- Job: close the back of a network jack, steady its cable and keep its wire blocks down. It is pushed on from behind, without tools.
- Datum: middle of the jack's lower front edge; y rearwards, z up; mm.
- Tray: 18 wide, ends at y 26.8, underside z -0.1. It must not sag away from the board above it.
- Two lugs under the tray: x ±6.5 to ±7.9, down to z -1.2, front faces at y 21.7.
- Wire blocks: a tenon each, 1.4 wide, centred on x ±5.3, z 7.9 to 9.9, reaching y 28.15. They may lift 0.1.
- Cable: jacket 5 to 5.5, axis at z 8, laid in from above.
- Panel latch: 12 wide, ends at y 21.7; its lowest point is z -4.6, near the front. The jack should lie level on a bench.
- Indoors, -10 to 60 °C, UL 94 V-0; 2,000,000 a year.

The cover ties the tenons above to the tray below. Two windows with 0.1 mm of play hold the tenons, and a foot props the tray from underneath, so neither can move away from the other. The foot reaches down to z -4.6, level with the latch, and is hollow with 1.2 mm walls so that it cools evenly.

It is moulded in ABS V0 in a two-plate mould, parted at the inner face of the 1.4 mm back wall.

Two side clips, 1.1 mm thick, run forward past the lugs. Their barbs overlap the lugs by 0.4 mm. Over 5.2 mm of free length that bends them to 1.5 x 1.1 x 0.4 / 5.2² = 2.4% strain, once, at assembly. Sloped tips spread them as the cover is pushed on.

The cable sits in a keyhole of 4.8 mm, which squeezes even a 5 mm jacket. The 4 mm throat above keeps it in, and a V-shaped mouth leads it there.

CAD program (OpenSCAD, mm):

```openscad
// Rear cover.

$fn = 96;

DRAFT = 0.5;
SLOPE = tan(DRAFT);
PLAY = 0.1;
WALL = 1.2;
WIDTH = 18.2;
PAD_Y = 9.9;
HOOK_Z = -4.6;
LATCH_W = 12;
LATCH_ROOT = 21.7;
TRAY_END = 26.8;
TRAY_Z = 1.8;
LUG_Y = LATCH_ROOT;
BOARD_T = 1.2;
BOARD_TOP = TRAY_Z + BOARD_T;
ROW_X = 6;
TENON_W = 1.4;
TENON_H = 2;
TENON_Z = 4.9;
COVER_T = 1.4;
COVER_Z = 8.7;
COVER_R = 0.4;
EAR_W = 17.6;
EAR_Z = 11;
SOLE_Y = 20;
SOLE_Z = -1.8;
FOOT_Y = 23.8;
CLIP_T = 1.1;
CLIP_BARB = 0.5;
CATCH_GAP = 0.1;
CABLE_D = 4.8;
CABLE_Z = 8;
THROAT_W = 4;  // for a jacket of 5 to 5.5
GROW = PAD_Y / 2 * SLOPE;  // the jack's underside slopes with the draft, and crosses z 0 at half of PAD_Y
UNDER_Z = GROW - LATCH_ROOT * SLOPE;  // the lowest line of the drafted underside

clip_x = (WIDTH - CLIP_T) / 2;
inside = WIDTH / 2 - CLIP_T;
eps = 0.01;

// The X-Z sketch plane at depth y; a positive extrusion runs to the front.
module across(y) {
    translate([0, y, 0]) rotate([90, 0, 0]) children();
}

// A rectangle between two heights; off centre, one on each side.
module band(width, low, high, x = 0) {
    for (side = x == 0 ? [0] : [-x, x])
        translate([side, (low + high) / 2])
            square([width, high - low], center = true);
}

// A block that narrows with the draft as it runs to the front.
module drafted(y, width, low, high, length, x = 0) {
    height = high - low;
    shrink = 2 * length * SLOPE;
    translate([x, 0, (low + high) / 2])
        across(y)
            linear_extrude(length, scale = [1 - shrink / width, 1 - shrink / height])
                square([width, height], center = true);
}

// A convex panel of the back wall, with its rear edges rounded.
module panel() {
    r = COVER_R / 2;
    hull()
        for (a = [0 : 7.5 : 90])
            across(TRAY_END) mirror([0, 0, 1])
                linear_extrude(COVER_T - r + r * sin(a))
                    offset(delta = -r * (1 - cos(a))) children();
}

module back_wall() {
    panel() band(WIDTH, SOLE_Z, COVER_Z);
    panel() offset(r = COVER_R) offset(delta = -COVER_R) band(EAR_W, 0, EAR_Z);
    panel() band(LATCH_W, HOOK_Z, 0);
}

// The openings in the cover for the blocks' tenons.
module mortises() {
    low = BOARD_TOP + TENON_Z;
    band(TENON_W + 2 * PLAY, low - PLAY, low + TENON_H + PLAY, ROW_X - TENON_W / 2);
}

module keyhole() {
    flare = CABLE_D / 2 + COVER_R;
    translate([0, CABLE_Z]) circle(d = CABLE_D);
    band(THROAT_W, CABLE_Z, EAR_Z + eps);
    polygon([
        [0, CABLE_Z], [flare, EAR_Z], [flare, EAR_Z + eps],
        [-flare, EAR_Z + eps], [-flare, EAR_Z],
    ]);
}

module notches() {
    band(inside - LATCH_W / 2, HOOK_Z, UNDER_Z, (inside + LATCH_W / 2) / 2);
}

module foot() {
    translate([0, 0, HOOK_Z])
        linear_extrude(UNDER_Z - HOOK_Z)
            hull() {
                for (side = [-1, 1])
                    translate([side * (LATCH_W / 2 - COVER_R), FOOT_Y + COVER_R])
                        circle(COVER_R);
                translate([-LATCH_W / 2, FOOT_Y + COVER_R])
                    square([LATCH_W, TRAY_END + eps - FOOT_Y - COVER_R]);
            }
}

module clip() {
    length = TRAY_END - SOLE_Y;
    intersection() {
        // Plan, with the outer front corner rounded
        translate([0, 0, SOLE_Z - eps])
            linear_extrude(UNDER_Z - SOLE_Z + 2 * eps)
                hull() {
                    polygon([
                        [inside, TRAY_END + eps], [WIDTH / 2, TRAY_END + eps],
                        [inside + length * SLOPE, SOLE_Y],
                    ]);
                    translate([
                        WIDTH / 2 - (length - COVER_R) * SLOPE - COVER_R / cos(DRAFT),
                        SOLE_Y + COVER_R,
                    ])
                        circle(COVER_R);
                }
        // Drafted top and bottom
        drafted(TRAY_END + eps, 3 * CLIP_T, SOLE_Z, UNDER_Z, length + 2 * eps, clip_x);
    }
}

module barb() {
    translate([0, 0, SOLE_Z + PLAY])
        linear_extrude(UNDER_Z - SOLE_Z - 2 * PLAY)
            polygon([
                [clip_x, SOLE_Y], [clip_x, LUG_Y - CATCH_GAP], [inside - CLIP_BARB, LUG_Y - CATCH_GAP],
                [inside - CLIP_BARB, LUG_Y - CLIP_BARB], [inside + PLAY, SOLE_Y],
            ]);
}

module cover() {
    difference() {
        union() {
            // Back wall
            difference() {
                back_wall();
                // Windows for the blocks' rear tenons, a keyhole that grips the cable's jacket, and notches behind the clips
                across(TRAY_END + COVER_T + eps)
                    linear_extrude(COVER_T + 2 * eps) {
                        mortises();
                        keyhole();
                        notches();
                    }
            }
            foot();
        }
        // Hollow foot, level with the latch's hook; wires are punched down in a puck that bears under the tray
        drafted(TRAY_END + COVER_T + eps, LATCH_W - 2 * WALL, HOOK_Z + WALL, UNDER_Z - WALL,
                TRAY_END + COVER_T + eps - FOOT_Y - WALL);
    }

    // Two clips, whose barbs snap round the tray's lugs
    for (side = [0, 1])
        mirror([side, 0, 0]) {
            clip();
            barb();
        }
}

cover();
```
